Beans fall through a shaking screen, and need a trough under it that carries them to the rear. Screen and trough shake as one, 9 mm at 759 strokes a minute, in a direction that throws the beans backward.

Measure from the screen's front end and its underside. The screen is 692 mm long and 214.3 mm wide, with holes from 84 to 536 mm. Its side walls hold M6 nuts 12 mm up, at 182 and 572 mm; it is fixed through these and must slide out to the rear. Scraps drop off its rear end, so the beans must leave at least 50 mm ahead of that.

A fixed plate crosses one side 42 mm above the screen's underside, and frame members lie 78 mm below it. Everything moves up and down by 2.5 mm either way. A front wall, the plates that carry and drive the trough, and a soft trim that stands 2.5 mm above its top edges are separate parts, fitted later. Food contact, washed daily, 300 a year.

A single folded sheet makes floor and walls together, with no seam along the beans' way. It is 1.21 mm stainless 304, laser-cut and bent three times.

The walls stand 215.6 mm apart inside, which leaves the screen 0.65 mm a side. Half a degree too much bend brings a wall in by 0.3 mm at the height of the nuts: a gap of 0.15 mm a side could jam the screen, while this one still leaves 0.35 mm. The front wall and the cut-outs of the carrying plates must fit this width, or they would draw the walls back in. Their designers are asked to make both 1 mm wider, 0.5 mm on each side, to suit 215.6 mm inside the walls and 218 mm outside; the plates' outsides stay as they are. The screws then pull the walls in to the screen. The walls rise 32 mm above the screen's underside, to hold bouncing beans, and stay clear of the fixed plate through the whole stroke. Four 6.6 mm holes face the screen's nuts.

The floor falls from both walls to a valley 38 mm below the screen, 42 mm in from one side, which gathers the beans into one stream. It has no slope lengthwise; the shaking moves the beans.

At 634 mm long, starting 2 mm ahead of the screen, the trough reaches well past the last holes and ends 60 mm short of the screen's rear. Beans and scraps therefore fall apart.

CAD program (FreeCAD, mm):

```python
"""Sieve pan.

x runs across from the machine's middle, y back from the pan's front end, z up from the ground.
The screen's front end lies at y = 2 and its underside at z = 310.
SIEVE_Y and WINGS_Y are counted from the machine's front legs.
"""

import FreeCAD as App
import Part
from FreeCAD import Vector

SHEET, BEND_R = 1.21, 1.21
M6_CLEAR = 6.6
SIEVE_X, SIEVE_Y, SIEVE_TOP = (-190.5, 27.5), 166, 342  # the walls stand 0.65 clear of the screen on each side
PAN_L = 634
PAN_SIDE_Z = 288
VALLEY_X = -147
VALLEY_Z = 272
WINGS_Y = (350, 740)
WING_Z = 322


def beside(points, distance):
    """Points of a line at a distance to the left of the given one, with mitred corners."""
    normals = [Vector(a.z - b.z, 0, b.x - a.x).normalize() for a, b in zip(points, points[1:])]
    corners = zip(points, normals[:1] + normals, normals + normals[-1:])
    return [p + (m + n) * (distance / (1 + m.dot(n))) for p, m, n in corners]


def trough(points, length, radius):
    """Solid trough below the top of a line in the XZ plane, running back along y."""
    profile = Part.Face(Part.makePolygon(points + points[:1]))
    solid = profile.extrude(Vector(0, length, 0))
    top = solid.BoundBox.ZMax
    bends = [e for e in solid.Edges if e.BoundBox.YLength > length / 2 and e.BoundBox.ZMax < top - 1]
    return solid.makeFillet(radius, bends)


def folded(points, length):
    """Sheet folded along a middle line in the XZ plane, running back along y."""
    outside = trough(beside(points, -SHEET / 2), length, BEND_R + SHEET)
    inside = trough(beside(points, SHEET / 2), length, BEND_R)
    return outside.cut(inside)


PAN_LINE = [
    Vector(SIEVE_X[0] + SHEET / 2, 0, SIEVE_TOP),
    Vector(SIEVE_X[0] + SHEET / 2, 0, PAN_SIDE_Z),
    Vector(VALLEY_X, 0, VALLEY_Z),
    Vector(SIEVE_X[1] - SHEET / 2, 0, PAN_SIDE_Z),
    Vector(SIEVE_X[1] - SHEET / 2, 0, SIEVE_TOP),
]

holes = [
    Part.makeCylinder(M6_CLEAR / 2, SIEVE_X[1] - SIEVE_X[0], Vector(SIEVE_X[0], y - SIEVE_Y, WING_Z), Vector(1, 0, 0))
    for y in WINGS_Y
]

result = folded(PAN_LINE, PAN_L).cut(holes)
Part.show(result)
```
